Untrained drivers steer a pallet truck close to racks and walls. A hollow guard runs below their hands and up round both ends of the handlebar. It is made in two halves, and this is the rear one.

Datum: middle of the handlebar; x along the bar, y rearward, z up.

- Handlebar: Ø22, ending at x = ±211. Grips Ø31 from 100 to 190 each side; gloved fingers must fit below them.
- Steering arm: 66 wide, its rear face at y = 30. Two M6 screws with Ø9 sleeves, 4 long under Ø16 collars, hold the guard to it at (±13, z -73).
- Covers on the arm: the lower one ends at z -106, the upper one begins at z -40. The guard stands between them.
- Front half: meets this one on y = 0. Its four screw seats are at (±70, y -38, z -75) and (±150, y -18, z -69). The screws are 4.2 × 16 with 8 mm heads, driven from the rear. Its gate leaves a stub, less than 1 mm high, on the joint at (42, z -102.5).
- Knocks of 500 N from any side.
- Indoors, dust and splashes.
- 150 a year.

A curved hollow shell with deep screw tubes inside calls for injection moulding, even at this volume. PA6 with 30% glass takes knocks and stays stiff in a 3 mm wall.

The part opens along y, so the flat joint at y = 0 is also the mould's parting. Near the arm its outside lies at y = 33, which puts the inner face on the arm's rear face at 30. Two 9.4 mm holes there take the sleeves. Their collars stand 4 mm off the arm, so the bare 3 mm wall would have 1 mm of play. A pad 1 mm high and 18 across round each hole, on the outside, takes it up. From the middle the hoop slims outward and then turns up round the bar's ends; near x = 126 it passes about 35 mm below the grip. At the grip's end the gap is still about 27 mm, which lets in a gloved finger, 20 mm thick or more. That sets the place of the bend: 4 mm further in and 6 higher, it would leave only 16 there. The front half has to follow the same line. Its designer is asked to move the rows of `HOOP` at x = 168 and 199 out by 4 mm and down by 6, to x = 172 and 203, or the edges won't meet on the joint.

The front half's seats lie beyond the joint. Four tubes, 14 mm across at their tips, reach forward to them, with 9.5 mm wells for the screw heads and a 3 mm floor with a 4.5 mm hole. Tubes and wells taper by about 0.8° to leave the mould. Notches let the arm and the bar pass, the bar with 0.3 mm all round.

The model, in CadQuery:

```python
"""Hand guard back. Here z = 0 lies 295 below the middle of the handlebar."""

import math
import cadquery as cq

ARM_HALF = 33
ARM_BACK = 30
GRIP_Z, GRIP_HALF, SHELL = 295, 211, 3  # SHELL: the wall of the mouldings
HOOP_SCREW = (13, 222)
Y = cq.Vector(0, 1, 0)
SIDES = (-1, 1)


def boss(seat, length, d=8):
    """A moulded boss that widens from its seat to the wall behind it."""
    return cq.Solid.makeCone(d / 2, d / 2 + length / 70, length, cq.Vector(*seat), Y)


# Rows along the guard: x, z, slope, half height, front, back. Those at 172 and 203 leave room for a gloved finger below the grip's end
HOOP = [(0, 222, 0, 31, -64, 33), (42, 221, 0, 30, -63, 33), (84, 220, 2, 26, -59, 32), (126, 222, 7, 22, -50, 28), (172, 225, 22, 17, -38, 23),
        (203, 248, 55, 13, -27, 19), (GRIP_HALF, 288, 82, 12, -20, 18), (GRIP_HALF + 1, 318, 90, 12, -17, 17)]
HOOP_TOP, HOOP_BOSSES = 313, [(s * x, y, z) for s in SIDES for x, y, z in ((70, -38, 220), (150, -18, 226))]
HOOP_GATE = (HOOP[1][0], 0, HOOP[1][1] - HOOP[1][3] + SHELL / 2)  # where the front half is gated


def hoop(side, wall=0):
    """One side of the hand guard's form, from the parting on y = 0; with wall, the room inside."""
    sections = []
    for x, z, slope, half, *depths in [(-r[0], r[1], -r[2], *r[3:]) for r in HOOP[:0:-1]] + HOOP:
        depth, r = depths[side > 0] - side * wall, 0.62 * half - wall
        tip = half - wall - 0.06 * abs(depth)
        points = [(0, wall - half), (depth, -tip), (depth, tip), (0, half - wall)]
        wire = cq.Wire.makePolygon([cq.Vector(*p) for p in points], close=True)
        wire = wire.fillet2D(r, [v for v in wire.Vertices() if abs(v.X) > 1])
        angle = math.radians(slope)
        plane = cq.Plane((x, 0, z), (0, 1, 0), (math.cos(angle), 0, math.sin(angle)))
        sections.append(wire.moved(cq.Location(plane)))
    tilt = math.radians(4 * side)
    top = cq.Plane((0, 0, HOOP_TOP - wall), (1, 0, 0), (0, math.sin(tilt), math.cos(tilt)))
    above = cq.Workplane(top).box(500, 200, 40, centered=(True, True, False))
    return cq.Workplane(obj=cq.Solid.makeLoft(sections)).cut(above)


def hoop_notches():
    """Where the arm and the grip bar pass the walls."""
    half = ARM_HALF + 0.4
    arm = (
        cq.Workplane("XY", origin=(0, 0, 180))
        .polyline([(-half - 1.8, 0), (-half, ARM_BACK), (half, ARM_BACK), (half + 1.8, 0)])
        .close()
        .extrude(85)
    )
    grip = cq.Workplane("YZ", origin=(-GRIP_HALF, 0, GRIP_Z)).circle(22.6 / 2).extrude(2 * GRIP_HALF)
    return arm.union(grip)


piece = hoop(1).cut(hoop(1, SHELL))

inside = hoop(1, 1).union(hoop(-1, 1))
for seat in HOOP_BOSSES:
    piece = piece.union(inside.intersect(boss(seat, 75, 14)))

piece = piece.cut(hoop_notches())
for x, y, z in HOOP_BOSSES:
    piece = piece.cut(boss((x, y + SHELL, z), 75, 9.5))

# room for the stub of the front half's gate
piece = piece.cut(cq.Solid.makeCone(5, 4.5, 1, cq.Vector(*HOOP_GATE), Y))

for seat in HOOP_BOSSES:
    piece = piece.cut(cq.Solid.makeCylinder(4.5 / 2, SHELL, cq.Vector(*seat), Y))

screws = [(s * HOOP_SCREW[0], HOOP_SCREW[1]) for s in SIDES]
# pads: they bring the wall to the sleeves' length of 4
pads = cq.Workplane("XZ", origin=(0, ARM_BACK + 1, 0)).pushPoints(screws).circle(18 / 2).extrude(-3)
sleeves = cq.Workplane("XZ", origin=(0, ARM_BACK - 2, 0)).pushPoints(screws).circle(9.4 / 2).extrude(-10)

result = piece.union(pads).cut(sleeves)
```
